This is the middle body of a small hydraulic motor. It carries the rotary valve spool and leads oil to and from it. Heights count from the rear joint face, angles from one radius.

- Spool: Ø29.97, from 0.2 to 49.2. Ring grooves at 37.7 (port A) and 11.7 (port B). At 24.7 it needs five windows, 5 wide, at 54° and every 72°.
- Rear plate, Ø60: five Ø5 window holes at radius 20.5, same angles. Ø7 supply holes at radius 21.5: A at 18°, B at 162°. M8 screws at 90°, 234° and 306°, same radius, 14.5 deep, 22 kN each. O-ring 54 × 1.5, its groove relieved to the 306° screw.
- Front cover, at 52: spigot Ø32.96 × 3 with O-ring 33 × 1.5; five M6 on Ø47 at the window angles, 9.5 deep.
- Nameplate rivets: Ø2, 3.5 deep, at 38, 59.5° and 120.5°.
- Oil peaks of 225 bar; 2.7 kN sideways at the front of the spool.
- 3,000 a year.

The body is round and its neighbours are Ø60, so I turn it from ductile iron bar and hone a Ø30 through bore, which gives the spool 0.03 of play.

Each window is a Ø5 hole, 22 deep from the rear, met by a drilling at 45° from inside the bore. At 45° the drill enters through the open front mouth. At 60° from the axis its line would meet the opposite wall at height 42, before the mouth. The two ring grooves lie nearer the ends, so their Ø6 drillings can be at 60°, one through each mouth. No oilway breaks through the outside, so none needs plugging.

The straight oilways keep 3 mm of iron to the bore, and the M8 threads 2.5. Taps run two pitches past the full thread.

Both O-ring grooves are 1.15 deep, which squeezes the 1.5 cord by 23%. A 20° lead-in helps the spool into its close bore.

The model, in CadQuery:

```python
"""Housing."""

import cadquery as cq
from math import cos, radians, sin, tan

BODY_D, EDGE, MOUTH = 60, 0.3, 0.2
HOUSING_L = 52
GLAND_D, GLAND_W, GLAND_H = 57.2, 2, 1.15  # face groove, 23% squeeze
VENT_W = 1.5  # a notch drains the rear groove into the screw hole at 306 degrees
LOBES = 5
LOBE_PITCH_R = 21.5
LOBE_ANGLES = [18 + 360 / LOBES * i for i in range(LOBES)]
CHAMBER_ANGLES = [a + 180 / LOBES for a in LOBE_ANGLES]
TRANSFER_ANGLES = LOBE_ANGLES[0], LOBE_ANGLES[2]  # ports A and B
TIE_ANGLES = LOBE_ANGLES[1], LOBE_ANGLES[3], LOBE_ANGLES[4]
VENT_ANGLE = TIE_ANGLES[2]
TRANSFER_D = 7
BORE_D = 30
END_PLAY = 0.2
BORE_LEAD = 0.8  # 20 degree lead-in for the spool
RING_Z = (37.5, 11.5)
WINDOW_D, WINDOW_Z, WINDOW_SLANT, WAY_R = 5, sum(RING_Z) / 2, 45, 20.5
FEED_D, FEED_SLANT = 6, 60
WAY_DEPTH = WINDOW_Z - (WAY_R - BORE_D / 2) / tan(radians(WINDOW_SLANT)) + 3
TRANSFER_DEPTHS = 36.5, 18
SPIGOT_D = 33
SPIGOT_L = 3
FRONT_GLAND_D = 36.8
SPIGOT_SEAT = SPIGOT_L + 0.2
SCREW_R = 23.5
SCREW_THREAD = 9.5
TIE_THREAD = 15
M6 = (6, 1, 5)
M8 = (8, 1.25, 6.8)
LABEL_Z = 38
RIVET_D, RIVET_ANGLES = 2, (59.5, 120.5)
RIVET_HOLE = 3.8
FROM_REAR = cq.Plane((0, 0, 0), xDir=(1, 0, 0), normal=(0, 0, -1))


def polar(r, angle):
    return r * cos(radians(angle)), r * sin(radians(angle))


def circle_of(r, angles):
    return [polar(r, a) for a in angles]


def radial(r, angle, z):
    """A place on a cylinder, with its z axis pointing outward and its x axis along the motor."""
    return cq.Plane((*polar(r, angle), z), xDir=(0, 0, 1), normal=(*polar(1, angle), 0))


def turned(outline):
    """The solid of revolution of a list of (radius, z)."""
    return cq.Workplane("XZ").polyline(outline).close().revolve(360, (0, 0, 0), (0, 1, 0))


def placed(tool, plane):
    """The tool moved to a plane."""
    return cq.Workplane(obj=tool.val().moved(plane.location))


def repeated(tool, points):
    """A copy of the tool at each point."""
    return cq.Workplane("XY").pushPoints(points).eachpoint(lambda loc: tool.val().moved(loc))


def drilled(d, depth, point=140):
    """A hole down -z, with the drill's point."""
    return turned([(0, 0), (d / 2, 0), (d / 2, -depth), (0, -depth - d / 2 / tan(radians(point / 2)))])


def tap_depth(thread, length):
    """The tap's lead goes two pitches past the full thread."""
    return length + 2 * thread[1]


def drill_depth(thread, length):
    return tap_depth(thread, length) + 1.5 * thread[1]


def tapped(thread, length):
    """A blind tapped hole down -z, with a chamfered mouth."""
    r, core, end, depth = thread[0] / 2, thread[2] / 2, tap_depth(thread, length), drill_depth(thread, length)
    return turned([(0, 0), (r + MOUTH, 0), (r, -MOUTH), (r, -end), (core, -end), (core, -depth), (0, -depth - core / tan(radians(70)))])


def slanted_ways():
    """Drillings through the mouths of the housing's bore: start, direction, diameter, depth."""
    ways = [(a, WINDOW_Z, 180 - WINDOW_SLANT, WINDOW_D, WAY_R) for a in CHAMBER_ANGLES]
    ways += [(a, z, slant, FEED_D, LOBE_PITCH_R) for a, z, slant in zip(TRANSFER_ANGLES, RING_Z, (180 - FEED_SLANT, FEED_SLANT))]
    for angle, z, slant, d, reach in ways:
        out, up = sin(radians(slant)), cos(radians(slant))
        way = cq.Vector(*polar(out, angle), up)
        yield cq.Vector(*polar(BORE_D / 2, angle), z + END_PLAY) - way * d, way, d, d + (reach - BORE_D / 2) / out


def gland():
    ring = cq.Workplane("XY").circle(GLAND_D / 2).circle(GLAND_D / 2 - GLAND_W).extrude(GLAND_H)
    vent = (
        cq.Workplane("XY")
        .center(GLAND_D / 2 - GLAND_W, 0)
        .rect(3, VENT_W)
        .extrude(GLAND_H)
        .rotate((0, 0, 0), (0, 0, 1), VENT_ANGLE)
    )
    return ring.union(vent)


def front_recess():
    """The spigot's seat, the front gland and the bore's lead-in, down -z."""
    return turned([
        (0, 0),
        (FRONT_GLAND_D / 2, 0),
        (FRONT_GLAND_D / 2, -GLAND_H),
        (SPIGOT_D / 2, -GLAND_H),
        (SPIGOT_D / 2, -SPIGOT_SEAT),
        (BORE_D / 2 + EDGE, -SPIGOT_SEAT),
        (BORE_D / 2, -SPIGOT_SEAT - BORE_LEAD),
        (0, -SPIGOT_SEAT - BORE_LEAD),
    ])


housing = (
    cq.Workplane("XY")
    .circle(BODY_D / 2)
    .circle(BORE_D / 2)
    .extrude(HOUSING_L)
    .edges("%CIRCLE")
    .chamfer(EDGE)
    .cut(front_recess().translate((0, 0, HOUSING_L)))
    .cut(repeated(tapped(M6, SCREW_THREAD).translate((0, 0, HOUSING_L)), circle_of(SCREW_R, CHAMBER_ANGLES)))
    .cut(gland())
    .cut(repeated(placed(tapped(M8, TIE_THREAD), FROM_REAR), circle_of(LOBE_PITCH_R, TIE_ANGLES)))
    .cut(repeated(placed(drilled(WINDOW_D, WAY_DEPTH), FROM_REAR), circle_of(WAY_R, CHAMBER_ANGLES)))
)
for angle, depth in zip(TRANSFER_ANGLES, TRANSFER_DEPTHS):
    housing = housing.cut(repeated(placed(drilled(TRANSFER_D, depth), FROM_REAR), [polar(LOBE_PITCH_R, angle)]))
for start, way, d, depth in slanted_ways():
    housing = housing.cut(placed(drilled(d, depth, 118), cq.Plane(start, normal=way * -1)))
for angle in RIVET_ANGLES:
    housing = housing.cut(placed(drilled(RIVET_D, RIVET_HOLE, 118), radial(BODY_D / 2, angle, LABEL_Z)))

result = housing
```
